Inside a plug-in supply, this contact grips one round pin of the equipment it powers. Each supply has two, so 4,000 are needed a year. Datum: x from the pin's axis, y forward from the solder holes, z from the board's top; mm.

- The pin is 2.5 across with a 1 mm tip radius. Its axis is at z 2. It enters from the front, and its tip stops at y 2.1.
- The board is 1.6 thick, with two 1.3 holes at x ±1.87, y 0.
- A moving shutter passes at y 10.7; stay behind it.
- A case screw, 2.5 across, stands at x 4, y -5.7, or mirrored. Keep 3 mm of air to it.
- Current is 0.32 A at up to 170 V peak. Press on the pin from both sides with at least 0.5 N each.
- Plugged in daily, at 4 to 40 °C.

A pin that arrives slightly off centre calls for a contact that yields on both sides, so this is a two-leaf clip. It is cut from 0.3 mm phosphor bronze, bent, and nickel-plated.

The leaves lean in by 5° to a waist about 2 mm wide, and the pin spreads each by nearly 0.3 mm. With 4 mm of leaf height and 8.8 mm from leg to waist, the force is 3 x 110,000 x 0.009 x 0.28 / 8.8³, or about 1.2 N a side. Beyond the waist, lips flare at 30° to guide the pin, and end short of the shutter.

Two legs, 1 mm wide, pass through the board and stand 1.2 mm below it for solder. Ahead of them the leaves clear the board by 0.5 mm, so they bend freely. The closed back stays about 3.5 mm from the case screw. Inside bends are 0.6 mm, twice the thickness.

The part in FreeCAD (millimetres):

```python
"""Socket contact. A two-leaf clip, drawn free: each leaf stands about 0.3 into the pin.

Here the leaves point along -y, the solder holes lie at y -1.49, and the board's top is at z 2.8.
"""

import FreeCAD as App
import Part
from FreeCAD import Vector
import math

CLIP_T = 0.3
CLIP_H = 4.5
CLIP_W = 4
CLIP_R = 0.6
CLIP_LEAF, CLIP_LEAN, CLIP_LIP, CLIP_FLARE = 10.3, 5, 1.5, 30
LEG_AT, LEG_W, LEG_L, LEAF_CLEAR = 1.5, 1, 2.8, 0.5
Z = Vector(0, 0, 1)


def block(x0, x1, y0, y1, z0, z1):
    """A block between two corners."""
    corner = Vector(min(x0, x1), min(y0, y1), min(z0, z1))
    return Part.makeBox(abs(x1 - x0), abs(y1 - y0), abs(z1 - z0), corner)


def clip_point(along):
    """A place on the middle line of the socket's right leaf."""
    return Vector(CLIP_W / 2, 0, 0) + App.Rotation(Z, -CLIP_LEAN).multVec(Vector(0, -along, 0))


def clip_side(points, radius, offset):
    """The edges of a rounded middle line, set off to its left, with their first and last points."""
    directions = [(b - a).normalize() for a, b in zip(points, points[1:])]
    first = start = points[0] + Z.cross(directions[0]) * offset
    edges = []
    for p, u, v in zip(points[1:-1], directions, directions[1:]):
        turn = 1 if u.cross(v).z > 0 else -1
        reach = radius * math.tan(u.getAngle(v) / 2)
        centre = p - u * reach + Z.cross(u) * (turn * radius)
        arc_start = p - u * reach + Z.cross(u) * offset
        arc_mid = centre + (p - centre).normalize() * (radius - turn * offset)
        arc_end = p + v * reach + Z.cross(v) * offset
        edges.append(Part.LineSegment(start, arc_start).toShape())
        edges.append(Part.Arc(arc_start, arc_mid, arc_end).toShape())
        start = arc_end
    last = points[-1] + Z.cross(directions[-1]) * offset
    edges.append(Part.LineSegment(start, last).toShape())
    return edges, first, last


waist, leg = clip_point(CLIP_LEAF), clip_point(LEG_AT).y
right = [clip_point(0), waist, waist + App.Rotation(Z, CLIP_FLARE).multVec(Vector(0, -CLIP_LIP, 0))]
middle = [Vector(-p.x, p.y, 0) for p in right[::-1]] + right

outer, outer_first, outer_last = clip_side(middle, CLIP_R + CLIP_T / 2, CLIP_T / 2)
inner, inner_first, inner_last = clip_side(middle, CLIP_R + CLIP_T / 2, -CLIP_T / 2)
right_end = Part.LineSegment(outer_last, inner_last).toShape()
left_end = Part.LineSegment(inner_first, outer_first).toShape()
profile = Part.Wire(outer + [right_end] + inner[::-1] + [left_end])
socket = Part.Face(profile).extrude(Vector(0, 0, CLIP_H + LEG_L))
for s, high in ((1, LEG_L), (-1, LEG_L + LEAF_CLEAR)):  # ahead of the legs the leaves clear the board
    socket = socket.cut(block(-CLIP_W, CLIP_W, leg + s * LEG_W / 2, s * (CLIP_LEAF + CLIP_LIP), 0, high))

result = socket.removeSplitter()
Part.show(result)
```
